The top of a driverless truck's chassis needs a plate that ties it together, carries a plastic hood and lets cables and hands through. Datum: a sensor post's axis; x across, y rearward, z up from the chassis top.

- Below: steel bars with M6 threads at x = ±50 and ±290, y = ±50. The four inner ones also hold the post's foot. Two more bars, without threads for this plate, run right across at y = -195 to -175 and y = 88 to 98, their tops at z = 0.
- Hood: inner faces at x = ±346.7 at z = 0, leaning inward by 3°. It is held by M5 screws from outside at y = -170 and 140, z = 29.
- Leads run up the post. Three more run from the hood's rear forward past the post, and down to the battery and fuses at x = -270 to -108, y = -114 to -80. Others rise past the front edge at y = -223.
- The hood's rear wall is at y = 199.
- A cable clamp hangs below on two M5 screws at x = ±24, y = -120.
- The lifting frame stops 9 below; its cross beam, at y = 115 to 195, stops 21 below.
- Fitters reach cables through it. 200 a year.

One bent sheet does all of it. The flat is 3 mm S235, 404 long, and ends 5 mm behind the rising leads' centre line and 13 mm before the hood's rear wall. Nothing is formed downward, because the lifting frame comes within 9 mm.

Both sides are bent up into 44 mm lips that lean inward by 3°, so they lie flat against the hood's inner faces. Each lip has two 6.4 mm holes for self-clinching M5 nuts. The hood can then be screwed on from outside, where nobody could hold a loose nut.

Four openings of 220 x 85 with R20 corners pass a hand, two in front of the post and two behind. The front one on the -x side also passes the three leads from the hood's rear. The bar at y = 88 to 98 crosses the rear pair and leaves 60 mm clear behind it, enough for a flat hand. The lifting frame's cross beam can rise to 21 mm below that gap and crush a hand in it. So a label of 100 x 60 is stuck on the painted flat between the two rear openings, which lie 130 apart. It shows the sign for crushed hands, ISO 7010 W024, and says that the battery isolator is to be locked off before anyone reaches in. The pump is then dead, and the frame can only sink, away from the plate. The strip left between the pairs carries both screw rows at y = ±50, so the post's load goes straight into the bars. A 33 mm hole on the axis takes the post's leads. The openings in the flat are laser-cut; the nuts' holes are drilled in the bent lips.

The model, in build123d:

```python
"""Roof. Here the post's axis stands at y = 300, not 0; z = 0 is the chassis top, as in the brief."""

import math
from build123d import *

CLEAR = {3: 3.4, 4: 4.5, 5: 5.5, 6: 6.6, 8: 9, 10: 11}  # clearance holes, ISO 273 medium
SIDES = (-1, 1)
WALL_X, WALL_T = 342, 6  # inner face of the side walls
SHELL_T = 1.5
SHELL_X = WALL_X + WALL_T
BODY_X = SHELL_X + SHELL_T
BODY_TOP = 965
DRAFT = 3
HOOD_WALL = 3.2
HOOD_SCREW_Y, HOOD_SCREW_RISE = (130, 440), 22
POST_Y = 300
POST_D = 45
POST_WALL = 3
POST_BOLTS = 100
ROOF_Z = 958
TIE_HOLES = (-290, -POST_BOLTS / 2, POST_BOLTS / 2, 290)
ROOF_T, ROOF_FRONT, ROOF_BACK, ROOF_LIP = 3, 82, 486, 44
HAND_HOLE, HAND_HOLES = (220, 85), [(s * 175, y) for s in SIDES for y in (188, 416)]
SADDLE_Y = 180


def sin(degrees):
    return math.sin(math.radians(degrees))


def cos(degrees):
    return math.cos(math.radians(degrees))


def tan(degrees):
    return math.tan(math.radians(degrees))


def bent(points, t, r):
    """Section of a sheet that lies to the left of the line through points; r is the inside radius."""
    line = [Vector(*p) for p in points]
    ways = [(b - a).normalized() for a, b in zip(line, line[1:])]
    lefts = [Vector(-w.Y, w.X) for w in ways]
    mitres = [c + (m + n) * (t / (1 + m.dot(n))) for c, m, n in zip(line[1:], lefts, lefts[1:])]
    with BuildSketch() as section:
        Polygon(*line, line[-1] + lefts[-1] * t, *reversed(mitres), line[0] + lefts[0] * t, align=None)
        for corner, mitre, u, v in zip(line[1:], mitres, ways, ways[1:]):
            outside, inside = (corner, mitre) if u.cross(v).Z > 0 else (mitre, corner)
            fillet(section.vertices().sort_by_distance(inside)[0], r)
            fillet(section.vertices().sort_by_distance(outside)[0], r + t)
    return section.sketch


HOOD_SIDES = [Plane((s * BODY_X, 0, 0), x_dir=(0, s, 0), z_dir=(s * cos(DRAFT), 0, sin(DRAFT))) for s in SIDES]
HOOD_SCREWS = [side * Pos(s * y, HOOD_SCREW_RISE) for s, side in zip(SIDES, HOOD_SIDES) for y in HOOD_SCREW_Y]
CLINCH = {5: (6.4, 8.7, 2), 6: (8.7, 11, 4)}  # self-clinching nuts: hole, body, height


def roof_side(z):
    """The hood's inner face at that height above the roof's underside."""
    return BODY_X - HOOD_WALL / cos(DRAFT) - (z + ROOF_Z - BODY_TOP) * tan(DRAFT)


ROOF_HOLES = [(x, POST_Y + s * POST_BOLTS / 2) for x in TIE_HOLES for s in SIDES]
SADDLE_HOLES = [(s * 24, SADDLE_Y) for s in SIDES]

# Its hand holes are lined with edge trim for the cables
# A label between the rear two says to lock off the battery isolator first: the lifting frame can crush a hand there
with BuildPart() as roof:
    with BuildSketch(Plane.XZ.offset(-ROOF_BACK)):
        add(bent([(-roof_side(ROOF_LIP), ROOF_LIP), (-roof_side(0), 0), (roof_side(0), 0), (roof_side(ROOF_LIP), ROOF_LIP)], ROOF_T, ROOF_T))
    extrude(amount=ROOF_BACK - ROOF_FRONT)
    for d, places in ((CLEAR[6], ROOF_HOLES), (CLEAR[5], SADDLE_HOLES), (POST_D - 4 * POST_WALL, [(0, POST_Y)])):
        with Locations(*places):
            Hole(d / 2)
    with BuildSketch():
        with Locations(*HAND_HOLES):
            RectangleRounded(*HAND_HOLE, 20)
    extrude(amount=ROOF_T, mode=Mode.SUBTRACT)
    with Locations(*[Pos(0, 0, BODY_TOP - ROOF_Z) * p for p in HOOD_SCREWS]):
        Cylinder(CLINCH[5][0] / 2, 3 * (HOOD_WALL + ROOF_T), mode=Mode.SUBTRACT)

result = roof.part
```
